When a boat's sunshade folds, its top swings 143° about one M12 bolt on each side, and this sleeve lets it turn while that bolt stays tight. Heights are from the fixed joint face, which is 6061-T6 aluminium with a 14.3 mm threaded hole for the bolt's wire insert. The bolt is 20 mm long under an 18 mm head that is 12 mm high; its thread may reach 12.5 mm below the face, and the head must stay within 20 mm above it. The moving half carries a plastic bush with an 18 mm bore, whose 22 mm flange ends 6 mm above the face, in a 23 mm recess. Up to 400 N acts across the pivot, in salt water. Make 1000 a year.

The sleeve has to carry the bolt's clamping force past the bush, so it stands on the fixed face and takes the bolt head on top. At 7.5 mm long it puts the bolt's tip 12.5 mm deep and the top of the head 19.5 mm up, inside both limits. Its seat is a ring from 14.3 to 17.9 mm, 91 mm². An M12 A4-70 bolt at 70% of its yield pulls 26.6 kN, or 292 MPa on that ring; the aluminium yields at about 240 MPa, and the sleeve would sink in. So the bolt is tightened to 25 N·m: with greased threads (torque factor 0.12) that is 17.4 kN, or 191 MPa.

Its journal is 17.9 mm in the 18 mm bush, 0.1 mm of play. The flange is 22 mm wide and starts 6.2 mm above the face, so the bush keeps 0.2 mm of end play with the bolt tightened to 25 N·m. The 12.2 mm bore passes the bolt's shank, but the fillet under the head may be 13.7 mm across, and on a sharp edge the head would not sit flat. So the bore has a 1 mm x 45° chamfer at the flange end, which opens it to 14.2 mm; it is cut when the flange is faced.

The bush bears on 5 mm of its length besides the flange: 400 N over 18 x 5 mm is 4.4 MPa.

It is 316 stainless, like the bolts, for salt water. Seat, journal and bore are turned in one chucking, which keeps them true to each other; then the flange is faced.

The model, in CadQuery:

```python
"""Hinge sleeve."""

import cadquery as cq

M12 = dict(floor=5)  # height of the recess floor, under the bush's flange, above the fixed face
WASHER_BORE = 12.2
BORE_CHAMFER = 1  # at the flange end, clears the fillet under the bolt's head
WASHER_T = 2.5
BUSH_BORE = 18
FLANGE_D = 22
FLANGE_T = 1
SLEEVE_D, END_PLAY = BUSH_BORE - 0.1, 0.2  # the journal, 0.1 under the bush's bore, and the gap over the bush's flange
SLEEVE_L, SLEEVE_REACH = M12["floor"] + WASHER_T, M12["floor"] + FLANGE_T + END_PLAY  # in all, and under its flange

sleeve = (
    cq.Workplane("XY")
    .circle(SLEEVE_D / 2)
    .extrude(SLEEVE_L)
    .union(
        cq.Workplane("XY", origin=(0, 0, SLEEVE_REACH))
        .circle(FLANGE_D / 2)
        .extrude(SLEEVE_L - SLEEVE_REACH)
    )
    .cut(cq.Workplane("XY").circle(WASHER_BORE / 2).extrude(SLEEVE_L))
    .faces(">Z")
    .edges(cq.selectors.RadiusNthSelector(0))  # the bore's edge
    .chamfer(BORE_CHAMFER)
)

result = sleeve
```
